Please design the fixed case of a hollow indexing gearbox, 1,200 a year. Datum: mounting face z = 0, table axis x = y = 0.

- Plate: M6 bolts on a 70 mm square, 5 mm dowels at (−39, 29), (39, −29).
- Centre sleeve: 47.98 mm foot at z 6 with O-ring, six M3 × 8 screws from below on a 40 mm circle, 33 mm passage.
- Gear: 79.1 mm across, z 6 to 15; its ring is hollow underneath, 54 mm across up to z 10.5. Pinion: 17.1 mm, at y −46.5, z 5.5 to 15, on a 20 mm washer.
- Seal above the gear: 82 × 5 mm.
- Bearing block below: 60 mm square, M4 screws at x ±25, y −36.5 and −71.5, entering 7 mm. Its 39.96 × 5 mm spigot must be pushed along y, ±0.25 mm, to set backlash.
- Switch: two M2.5 at (±7, −61).

A flag passes at z 24.5. Loads: 1.1 kN tooth force, 21 N m tilt. Oil mist.

The case has to line up plate, sleeve, seal and block. I mill it from 6061-T6 plate, which keeps it light, and anodise it.

The gear cavity is 80 mm, about 0.4 mm clear of the teeth, over a floor 4.5 to 5 mm thick. A collar rises from that floor round the sleeve's foot and gives its O-ring a bore to seal in. The flange is 11.5 mm thick, so the block's M4 threads can be 8 mm deep and stay blind.

The round case is 91 mm across, cut to 85 by four flats, with scallops for the M6 heads. At the flats 1.5 mm of wall is left round the seal. Its top at 20.5 mm passes 4 mm under the flag. A hump covers the pinion with a 1.5 mm roof.

The spigot's room is a slot 0.5 mm longer than it is wide. An M4 thread in the end face takes the set screw that pushes the block. The underside is relieved 0.5 mm between the mounting pads.

The part in CadQuery (millimetres):

```python
"""Housing. Origin on the table's axis, in the mounting face."""

import math
import cadquery as cq

EDGE = 0.3  # broken outer edges
LEAD_IN = 0.5  # chamfer at seats and spigots
SEAL_LEAD = 0.7  # length of the 30 degree lead-ins that a lip seal passes
SEAL_RAMP = SEAL_LEAD * math.tan(math.radians(30))
MOUTH = 0.2  # chamfer at the mouth of a hole
DRILL_POINT = 140
PITCH = {2: 0.4, 2.5: 0.45, 3: 0.5, 4: 0.7, 5: 0.8, 8: 1.25}
CLEARANCE = {2: 2.2, 3: 3.4, 4: 4.5, 5: 5.5}
CENTRES = 46.5  # from the table's axis to the input's
FRAME, FRAME_R, FLANGE_H = 85, 4, 11.5
BLOCK, BLOCK_R, NECK_R = 60, 2.5, 5
CASE_D, CASE_H, SCALLOP_D, SCALLOP_BLEND = 91, 20.5, 12.5, 1
HUMP_R, HUMP_H, HUMP_BLEND = 11.5, 17, 5
PAD, PAD_R, RELIEF = 20, 4, 0.5
BORE = 33
BOLT_D, BOLT_SQUARE = 6.5, 70  # M6 bolts of the machine
DOWEL_D, DOWEL_X, DOWEL_Y = 5, 39, 29  # 5 H7 for ISO 8734 pins
SENSOR_M, SENSOR_SPAN, SENSOR_Y, SENSOR_DEPTHS = 2.5, 14, -61, (4, 4.8)  # depths: thread, drill
MESH_M, MESH_H = 4, 4  # thread in the end face
MESH_DEPTHS = (11.2, 12.4)
CAVITY_D, FLOOR_H = 80, 5
COLLAR_D, COLLAR_H, SEAT_H = 52, 9.5, 6  # round the sleeve's foot
PINION_ROOM_D, WASHER_ROOM_D, WASHER_ROOM_H = 19, 22, 6.2
SPIGOT_ROOM_H, MESH_TRAVEL = 5.5, 0.5  # the block slides this far when the maker sets the backlash
BOLTS = [(sx * BOLT_SQUARE / 2, sy * BOLT_SQUARE / 2) for sx, sy in ((1, 1), (-1, 1), (-1, -1), (1, -1))]
DOWELS = [(-DOWEL_X, DOWEL_Y), (DOWEL_X, -DOWEL_Y)]
SENSOR_HOLES = [(side * SENSOR_SPAN / 2, SENSOR_Y) for side in (-1, 1)]
PAD_EDGE = FRAME / 2 - PAD
HUMP_EDGE_END = -47  # the hump's edge is broken as far as this
RING_D = 70
FOOT_D = 48
SLEEVE_PCD = 40
SLEEVE_M = 3
SLEEVE_SCREW_ANGLES = range(30, 360, 60)
SLEEVE_CBORE_D, SLEEVE_CBORE_H = 6, 3.7
OUTER_SEAL = (RING_D, 82, 5)
SEAL_SEAT_H = CASE_H - OUTER_SEAL[2]
SPIGOT_D = 40
CASE_M = 4
BLOCK_SCREW_DEPTHS = (8, 9.2)
BLOCK_SCREWS = [(25, 10), (-25, 10), (-25, -25), (25, -25)]


def polar(radius, angle):
    return radius * math.cos(math.radians(angle)), radius * math.sin(math.radians(angle))


def turned(profile):
    """A solid of revolution about Z from (radius, height) corners."""
    return cq.Workplane("XZ").polyline(profile).close().revolve(360, (0, 0, 0), (0, 1, 0))


def drill_tip(d):
    return d / 2 / math.tan(math.radians(DRILL_POINT / 2))


def tap_drill(m):
    return round(m - PITCH[m] + 0.001, 1) if m > 2.5 else m - PITCH[m]


def tapped(m, depths, mouth=MOUTH):
    """The room of a blind thread below z = 0: countersink, thread, core hole and drill point."""
    (thread, drill), core = depths, tap_drill(m)
    return turned([(0, 0), (m / 2 + mouth, 0), (m / 2, -mouth), (m / 2, -thread), (core / 2, -thread), (core / 2, -drill), (0, -drill - drill_tip(core))])


def drilled(d, depth):
    """The room of a plain hole below z = 0, with its countersink and drill point."""
    return turned([(0, 0), (d / 2 + MOUTH, 0), (d / 2, -MOUTH), (d / 2, -depth), (0, -depth - drill_tip(d))])


def from_above(hole, points, z=0):
    return cq.Workplane("XY", origin=(0, 0, z)).pushPoints(points).eachpoint(lambda loc: hole.val().moved(loc), True)


def from_below(hole, points):
    return from_above(hole.rotate((0, 0, 0), (1, 0, 0), 180), points)


def hump_outline():
    """The round case with the hump blended in, before flats and scallops."""
    case, far, near = CASE_D / 2, CASE_D / 2 + HUMP_BLEND, HUMP_R + HUMP_BLEND
    y = (near**2 - far**2 - CENTRES**2) / (2 * CENTRES)
    x = math.sqrt(far**2 - y**2)  # centre of a blend
    on_case = [(side * x * case / far, y * case / far) for side in (-1, 1)]
    on_hump = [(side * x * HUMP_R / near, (y + CENTRES) * HUMP_R / near - CENTRES) for side in (-1, 1)]
    return (
        cq.Workplane("XY", origin=(0, 0, FLOOR_H))
        .moveTo(*on_case[1])
        .threePointArc((0, case), on_case[0])
        .tangentArcPoint(on_hump[0], relative=False)
        .threePointArc((0, -CENTRES - HUMP_R), on_hump[1])
        .tangentArcPoint(on_case[1], relative=False)
        .close()
    )


flange = (
    cq.Workplane("XY")
    .rect(FRAME, FRAME)
    .extrude(FLANGE_H)
    .edges("|Z")
    .fillet(FRAME_R)
    .union(cq.Workplane("XY").center(0, -CENTRES).rect(BLOCK, BLOCK).extrude(FLANGE_H).edges("|Z").fillet(BLOCK_R))
    .edges("|Z")
    .edges(cq.selectors.BoxSelector((-BLOCK / 2 - 1, -FRAME / 2 - 1, 0), (BLOCK / 2 + 1, -FRAME / 2 + 1, FLANGE_H)))
    .fillet(NECK_R)
    .faces("<Z or >Z")
    .edges()
    .chamfer(EDGE)
)

# Round case with flats, and scallops round the bolts
scallops = cq.Workplane("XY").polarArray(math.hypot(*BOLTS[0]), 45, 360, len(BOLTS)).circle(SCALLOP_D / 2).extrude(CASE_H)
case = (
    cq.Workplane("XY", origin=(0, 0, FLOOR_H))
    .circle(CASE_D / 2)
    .extrude(CASE_H - FLOOR_H)
    .intersect(cq.Workplane("XY").rect(FRAME, FRAME).extrude(CASE_H))
    .cut(scallops)
    .edges("|Z")
    .filter(lambda e: min(abs(e.Center().x), abs(e.Center().y)) > PAD_EDGE)
    .fillet(SCALLOP_BLEND)
    .faces(">Z")
    .edges()
    .chamfer(EDGE)
)
part = flange.union(case)

# The flange's edge stays sharp where it runs into the case
for width, length in ((FRAME, 2 * PAD_EDGE), (2 * PAD_EDGE, FRAME)):
    part = part.union(cq.Workplane("XY", origin=(0, 0, FLOOR_H)).rect(width, length).extrude(FLANGE_H - FLOOR_H))

# Hump over the pinion
hump = hump_outline().extrude(HUMP_H - FLOOR_H)
window = cq.Workplane("XY", origin=(0, HUMP_EDGE_END, 0)).box(2 * PAD_EDGE, HUMP_R, CASE_H, centered=(True, False, False))
hump_end = hump.faces(">Z").edges().chamfer(EDGE).intersect(window.translate((0, -HUMP_R, 0)))
part = part.union(hump_end).union(hump.intersect(window))

# Relief between the mounting pads
pads = (
    cq.Workplane("XY")
    .pushPoints([(side * FRAME / 2, FRAME / 2) for side in (-1, 1)])
    .rect(2 * PAD, 2 * PAD)
    .extrude(RELIEF)
    .edges("|Z")
    .fillet(PAD_R)
)
relief = cq.Workplane("XY", origin=(0, -PAD_EDGE, 0)).box(FRAME, FRAME - PAD, RELIEF, centered=(True, False, False))
part = part.cut(relief.cut(pads))

# Through bore, sleeve seat, gear cavity and seal seat
seal = OUTER_SEAL[1] / 2
part = part.cut(turned([
    (0, RELIEF), (BORE / 2 + EDGE, RELIEF), (BORE / 2, RELIEF + EDGE), (BORE / 2, SEAT_H), (FOOT_D / 2, SEAT_H),
    (FOOT_D / 2, COLLAR_H - LEAD_IN), (FOOT_D / 2 + LEAD_IN, COLLAR_H), (COLLAR_D / 2, COLLAR_H), (COLLAR_D / 2, FLOOR_H),
    (CAVITY_D / 2, FLOOR_H), (CAVITY_D / 2, SEAL_SEAT_H), (seal, SEAL_SEAT_H), (seal, CASE_H - SEAL_LEAD), (seal + SEAL_RAMP, CASE_H), (0, CASE_H),
]))

# Guide slot for the block's spigot, and the rooms of washer and pinion
mouth_d = SPIGOT_D + 2 * LEAD_IN
part = part.cut(cq.Workplane("XY", origin=(0, -CENTRES, 0)).slot2D(MESH_TRAVEL + SPIGOT_D, SPIGOT_D, 90).extrude(SPIGOT_ROOM_H))
part = part.cut(cq.Workplane("XY", origin=(0, -CENTRES, 0)).slot2D(MESH_TRAVEL + mouth_d, mouth_d, 90).extrude(LEAD_IN, taper=45))
for d, height in ((WASHER_ROOM_D, WASHER_ROOM_H), (PINION_ROOM_D, SEAL_SEAT_H)):
    part = part.cut(cq.Workplane("XY", origin=(0, -CENTRES, 0)).circle(d / 2).extrude(height))

# Pockets for the heads of the sleeve's screws, open to the bore
part = part.cut(
    cq.Workplane("XY")
    .polarArray((SLEEVE_PCD - SLEEVE_CBORE_D) / 2, SLEEVE_SCREW_ANGLES[0], 360, len(SLEEVE_SCREW_ANGLES))
    .slot2D(2 * SLEEVE_CBORE_D, SLEEVE_CBORE_D)
    .extrude(SLEEVE_CBORE_H)
)

# Holes
for holes in (
    from_above(drilled(BOLT_D, FLANGE_H), BOLTS, FLANGE_H),
    from_above(tapped(SENSOR_M, SENSOR_DEPTHS), SENSOR_HOLES, FLANGE_H),
    from_below(drilled(DOWEL_D, FLANGE_H), DOWELS),
    from_below(tapped(CASE_M, BLOCK_SCREW_DEPTHS), [(x, y - CENTRES) for x, y in BLOCK_SCREWS]),
    from_below(drilled(CLEARANCE[SLEEVE_M], SEAT_H), [polar(SLEEVE_PCD / 2, a) for a in SLEEVE_SCREW_ANGLES]),
    tapped(MESH_M, MESH_DEPTHS).rotate((0, 0, 0), (1, 0, 0), 90).translate((0, -CENTRES - BLOCK / 2, MESH_H)),
):
    part = part.cut(holes)

result = part
```
